We need the pivot for a hand lever that seats a plug-in server. The lever swings 90 degrees under a sheet that is drawn horizontal here but stands upright in the chassis, and it must stay wherever the hand leaves it, against its own weight and without rattling.

All heights are from the sheet's underside. The pivot is fixed in two sheets lying together, 0.8 mm of galvanised steel below 1.2 mm of stainless, which will be pierced to suit it. Above them 1.4 mm is free. The lever's boss bears on the underside; it is 2.6 mm thick, with a 6.4 mm bore, and below it opens a round recess of 12.4 mm. Nothing may hang lower than 4.5 mm. A wave washer for M6, 12 mm across and 0.5 mm thick, goes in the recess to press the boss upwards. The lever loads the pivot sideways with 90 N. It moves a few hundred times in its life, in dry air. Two go in each server: 200,000 a year.

A stepped rivet does this in one piece. It is cold-headed from soft C10C steel, which upsets well when staked, and zinc-plated.

The 6.2 mm shoulder is the bearing for the lever. It is 3.3 mm long: 2.6 for the boss and 0.7 for the wave washer. Because the shoulder seats on the sheet, staking cannot squeeze the washer further, and the lever's friction does not depend on the staking force. The 12 mm head covers the washer fully. It is 1 mm thick and ends 4.3 mm below the sheet, inside the limit.

A 4 mm shank passes through the 2 mm of sheet and is staked to a head 6 mm across and 1 mm high, under the 1.4 mm allowed. The lever's load acts about 1.3 mm below the sheet, so the shank bends with 90 x 1.3 / 6.28 = 19 MPa, which is little even for soft steel.

CAD program (CadQuery, mm):

```python
"""Lever rivet, drawn as staked; before that its 4 mm shank is straight and about 4.3 long.

z points up from the outer face of the 12 mm head, so the sheet's underside is at z = 4.3.
"""

import cadquery as cq

FRAME_T = 0.8
ARM_T = 1.2
LEVER_RIVET = ((12, 1), (6.2, 3.3), (4, FRAME_T + ARM_T), (6, 1))


def make_rivet(steps):
    rivet = cq.Workplane("XY")
    z = 0
    for d, length in steps:
        rivet = rivet.union(cq.Workplane("XY", origin=(0, 0, z)).circle(d / 2).extrude(length))
        z += length
    return rivet


lever_rivet = make_rivet(LEVER_RIVET)

result = lever_rivet
```
